The hood of our mower has a tube frame on each side and removable sheet panels between them. Four cross members join the two sides and carry the edges of the panels; 1,200 a year.

The frame tubes are 20 mm round and run parallel, 528 mm apart between centres. Each panel edge lies flat against the cross member and is held by two M6 studs or screws, 200 mm to each side of the middle, with a 12 mm washer and a nut behind. The studs are welded to the panel, and each has a foot 7.4 mm wide and 0.8 mm high against the sheet. The welded frame may put those places out by a millimetre.

When somebody leans on a panel, a member sees up to 200 N in its middle. Outdoors, painted, with engine vibration.

The panel wants a flat face, and the span wants depth, so I take angle, 25 × 25 × 3 mm in S235. One leg lies under the panel, and the other stands away from it and stiffens it. With 200 N in the middle of 508 mm the bending is 25 N·m. On about 460 mm³ that is 55 MPa. A flat strip of the same 3 mm would have only 38 mm³ and would bend for good.

The bar is sawn square at 508 mm, the gap between the tubes, and welded at both ends, so it also holds the hood's sides apart.

The two holes are 8 mm for M6, which gives a screw the millimetre of play each way that the frame needs. A stud's foot also stands in the hole, and at 7.4 mm it has only 0.3 mm each way in a plain one, 0.7 mm too little. So both holes have a 90° countersink of 12 mm on the panel's side: 0.8 mm down it is still 10.4 mm wide, which clears the foot by 1.5 mm each way, and the washer keeps its 8 mm hole. The holes lie 14 mm from the bar's corner edge, so a 12 mm washer sits flat with 5 mm to spare beside the upright leg.

CAD program (OpenSCAD, mm):

```openscad
// Hood bar.

$fn = 96;
eps = 0.01;

SIDES = [-1, 1];  // left, right
TUBE_D = 20;
HOOD_X = 264;

// angle bars across the hood
BAR = 25;
BAR_T = 3;
BAR_HOLE_X = 200;
BAR_L = 2 * HOOD_X - TUBE_D;

BAR_HOLE_Y = 14;
BAR_HOLE_D = 8;
COUNTERSINK_D = 12;

// A through hole up along +z, with a 90 degree countersink at z = 0.
module countersunk_hole(d, countersink, depth) {
    r = d / 2;
    sink_r = countersink / 2;
    rotate_extrude()
        polygon([
            [0, -eps],
            [sink_r + eps, -eps],
            [r, sink_r - r],
            [r, depth + eps],
            [0, depth + eps]
        ]);
}

difference() {
    rotate([90, 0, 90])
        linear_extrude(BAR_L, center = true)
            polygon([[0, 0], [BAR, 0], [BAR, BAR_T], [BAR_T, BAR_T], [BAR_T, BAR], [0, BAR]]);

    // sunk on the panel's side, for the feet of its weld studs
    for (way = SIDES)
        translate([way * BAR_HOLE_X, BAR_HOLE_Y, 0])
            countersunk_hole(BAR_HOLE_D, COUNTERSINK_D, BAR_T);
}
```
